A sprung ball holds the aluminium door of a vacuum chamber shut until the pump takes over, and this piece, set in the door's lower edge, is what the ball runs over some 40 times a shift. Measured from the door's seal face and lower edge, its notch is 5 mm high, 18.5 mm deep and 22 mm wide between rounded corners, with M3 threads in its roof 14.5 mm from the seal face and 6 mm to either side of the middle; the 6.5 mm ball, pressed up with 24 N when fully out and 45 N when 1.9 mm in, stands 1.4 mm above the edge and 11 mm from the seal face when the door is drawn home. Vented, the door stands up to 1.2 mm farther out and must still be pulled in, while the hand, 288 mm from the hinge against the ball's 253 mm, may need at most 30 N; 200 a year.

A hard ball would soon wear a track in the aluminium door, so the ball gets its own piece of 420 stainless steel, milled to profile on end and then hardened.

The profile does three jobs. The lead-in rises at 15°, so even 45 N on the ball resists closing with only 45 × tan 15° = 12 N, friction aside. Its nose starts 1.7 mm above the door's edge, higher than the ball's top, so the ball slips under it. Behind a crest 0.5 mm wide, a 35° flank turns the ball's upward force into a pull of 0.7 times its size, friction aside. The ball still touches this flank with the door 1.2 mm out: it is 0.5 mm in, pushes with 30 N and, with friction of 0.15, pulls the door in with 30 × tan(35° − 8.5°) = 15 N. On opening, the same flank works against the hand. A 45° flank would pull harder, but at its lower end the ball would be 0.45 mm in and push with 29 N, and with the same friction the hand would need 29 × tan(45° + 8.5°) × 253 / 288 = 34 N, 4 N more than allowed. At 35° the ball is 0.8 mm in there and pushes with 33 N, and the hand needs 33 × tan(35° + 8.5°) × 253 / 288 = 28 N. The hand force on opening is to be tested.

Beyond the flank the underside is relieved by 1.7 mm, and the ball stands clear once vacuum has drawn the door home. The hollow has a 3.5 mm radius, slightly more than the ball's 3.25 mm. With a relief of 2 mm it would run 0.4 mm into the countersinks of the screws.

Two countersunk M3 screws sit in the relieved face, where 3.3 mm of steel takes their heads out of the ball's way.

The model, in CadQuery:

```python
"""Striker. y = 0 is the door's lower edge. The ball rides up the lead-in, over the crest, and presses on the flank behind it."""

from math import radians, tan
import cadquery as cq

STRIKER_W, STRIKER_H, STRIKER_ZS, STRIKER_CREST, STRIKER_RELIEF, STRIKER_R, LEAD_IN, FLANK = 22, 5, (0.5, 18.3), (7, 7.5), 1.7, 3.5, 15, 35
STRIKER_SCREWS = [(-6, 14.5), (6, 14.5)]
COUNTERSINK = {3: 6.8, 4: 9, 5: 11.2}
CLEAR = {3: 3.4, 4: 4.5, 5: 5.5, 6: 6.6, 8: 9, 10: 10.5, 12: 12.5}

(nose, tail), (rise, fall) = STRIKER_ZS, STRIKER_CREST
root = fall + STRIKER_RELIEF / tan(radians(FLANK))  # where the flank meets the relieved face, before the hollow is rounded
profile = [((rise - nose) * tan(radians(LEAD_IN)), nose), (STRIKER_H, nose), (STRIKER_H, tail), (STRIKER_RELIEF, tail),
           (STRIKER_RELIEF, root), (0, fall), (0, rise)]
part = (
    cq.Workplane("YZ")
    .polyline(profile).close()
    .extrude(STRIKER_W / 2, both=True)
    .edges("|X")
    .edges(cq.selectors.NearestToPointSelector((0, STRIKER_RELIEF, root)))
    .fillet(STRIKER_R)
    .copyWorkplane(cq.Workplane("XZ", origin=(0, STRIKER_RELIEF, 0)))
    .pushPoints(STRIKER_SCREWS)
    .cskHole(CLEAR[3], COUNTERSINK[3], 90)
)

result = part
```
